The two rear arms of a small folding quadcopter are mirror images, hollow and open below, and one common cover must close either, keep its drive in place and let the motor cool. From the hinge axis at the arm's top face, x toward the rotor, the underside lies at z = -9.2 and is 11.6 mm wide (9.8 mm inside), with a 7.8 mm radius pod at x = 72 and bosses with 1.1 mm holes at (72, ±8.3) and (18, 0); the gearbox ends flush with the pod, and the 8 mm motor between x = 48.4 and 64.4 has its lowest line at z = -9.05 and must be pressed up into a saddle at x = 50. The arm's root turns 0.2 mm above a ledge of the body that reaches about 10 mm from the hinge axis, and the cover must stay clear of it. The floor is at z = -16 when the aircraft stands, the cover carries a pinch on the motor and, through the gearbox, a push of about 10 N when the propeller is snapped on, and 600,000 are needed a year.

Because the arms are mirror images, I make the cover symmetrical about its long axis, so that one mould serves both sides. It is a flat ABS plate 1.1 mm thick. The push on the propeller reaches it close to the two outer screws, so it bends little. Its underside is at z = -10.3, which leaves 5.7 mm to the floor, and 5.35 mm where the motor's pad bows it.

The plate starts at x = 13.5, clear of the body's ledge, and is 10.4 mm wide, 0.6 mm inside the arm's edge on each side, and widens to the pod's 7.8 mm radius with an ear at each outer screw. Three 1.6 mm holes pass 1.4 mm tapping screws.

Two lips 1 mm high, from x = 32 to 44, locate it in the channel with 0.12 mm to each side. A small pad at x = 50 stands 0.5 mm high. The gap under the can is 0.15 mm, so the pad bows the plate by 0.35 mm, and the lips still reach at least 0.6 mm into the channel. Between screws 54 mm apart the plate yields 1 mm for about 3.4 N (ABS at 2,200 MPa, its ends held flat), so it presses the motor up with about 1.2 N. A pad 0.19 mm high would pinch by 0.04 mm and press with only 0.1 N, and a moulded plate of this length is seldom so flat, so it might not press at all. With the 0.5 mm pad, a plate that is 0.2 mm out of flat still presses with 0.5 N; if the ABS relaxes by half in time, 0.25 N is left, seven times the weight of the 3.6 g motor. Six 2 mm holes under the motor let air through.

The model, in FreeCAD:

```python
"""Rear arm cover."""

import math

import FreeCAD as App
import Part
from FreeCAD import Vector

RIB = 1.2
ARM_WALL = 0.9
COVER_WALL = 1.1
CLEAR_D = 1.6
PAD_BOW = 0.35  # how far the motor's pad bows the plate, which so presses the motor into its saddle
REAR_LENGTH, REAR_HALF, REAR_SADDLE = 72, 5.8, 22
ARM_DEPTH = 9.2
VENT_D = 2.0
VENT_PITCH = 3.8
POD_R = 7.8
EAR_D = 3.4
EAR_Y = 8.3
COVER_START, COVER_INSET, COVER_SCREW_X, COVER_LIP, COVER_VENTS = 13.5, 0.6, 18, (32, 28), (4, 3, 2)
CORNER_R = 1.5
MOTOR_D = 8
MOTOR_LENGTH = 16
MOTOR_FACE = -7.6
MOTOR_Z = -5.05


def slab(x0, x1, y0, y1, z0, z1):
    corner = Vector(min(x0, x1), min(y0, y1), min(z0, z1))
    return Part.makeBox(abs(x1 - x0), abs(y1 - y0), abs(z1 - z0), corner)


def cover_outline():
    """The strip under the arm, the round pod and its two screw ears, as one face."""
    half = REAR_HALF - COVER_INSET
    ear = EAR_D / 2
    pod_x = REAR_LENGTH - math.sqrt(POD_R**2 - half**2)  # where the strip meets the pod
    pod_y = math.sqrt(POD_R**2 - ear**2)  # where the ears meet the pod
    bend = CORNER_R * (1 - math.sqrt(0.5))

    def point(x, y):
        return Vector(x, y, -ARM_DEPTH)

    def flank(side):
        """The edges of one side, from the strip's end to the far side of the ear."""
        corner = [
            point(COVER_START, side * (half - CORNER_R)),
            point(COVER_START + bend, side * (half - bend)),
            point(COVER_START + CORNER_R, side * half),
        ]
        pod = [
            point(pod_x, side * half),
            point(REAR_LENGTH - POD_R * math.sin(math.radians(30)), side * POD_R * math.cos(math.radians(30))),
            point(REAR_LENGTH - ear, side * pod_y),
        ]
        tip = [
            point(REAR_LENGTH - ear, side * EAR_Y),
            point(REAR_LENGTH, side * (EAR_Y + ear)),
            point(REAR_LENGTH + ear, side * EAR_Y),
        ]
        return [
            Part.Arc(*corner).toShape(),
            Part.LineSegment(corner[2], pod[0]).toShape(),
            Part.Arc(*pod).toShape(),
            Part.LineSegment(pod[2], tip[0]).toShape(),
            Part.Arc(*tip).toShape(),
            Part.LineSegment(tip[2], point(REAR_LENGTH + ear, side * pod_y)).toShape(),
        ]

    front = Part.Arc(point(REAR_LENGTH + ear, -pod_y), point(REAR_LENGTH + POD_R, 0), point(REAR_LENGTH + ear, pod_y)).toShape()
    end = Part.LineSegment(point(COVER_START, half - CORNER_R), point(COVER_START, -half + CORNER_R)).toShape()
    return Part.Face(Part.Wire(flank(-1) + [front] + flank(1)[::-1] + [end]))


cover_screws = [(REAR_LENGTH, -EAR_Y), (REAR_LENGTH, EAR_Y), (COVER_SCREW_X, 0)]

cover = cover_outline().extrude(Vector(0, 0, -COVER_WALL))

holes = [(x, y, CLEAR_D / 2) for x, y in cover_screws]
vent_x = REAR_LENGTH + MOTOR_FACE - MOTOR_LENGTH / 2 - 1
vent_gap, columns, rows = COVER_VENTS
for i in range(columns):
    for j in range(rows):
        holes.append((vent_x + (i - (columns - 1) / 2) * VENT_PITCH, (j - (rows - 1) / 2) * vent_gap, VENT_D / 2))
for x, y, radius in holes:
    cover = cover.cut(Part.makeCylinder(radius, COVER_WALL + 2, Vector(x, y, -ARM_DEPTH - COVER_WALL - 1)))

pad_x = REAR_LENGTH - REAR_SADDLE
pad = slab(pad_x - RIB / 2, pad_x + RIB / 2, -0.8, 0.8, -ARM_DEPTH, MOTOR_Z - MOTOR_D / 2 + PAD_BOW)
lip = REAR_HALF - ARM_WALL - 0.12
lips = [slab(COVER_LIP[0], REAR_LENGTH - COVER_LIP[1], side * (lip - COVER_WALL), side * lip, -ARM_DEPTH, 1 - ARM_DEPTH) for side in (-1, 1)]

result = cover.multiFuse([pad] + lips).removeSplitter()
Part.show(result)
```
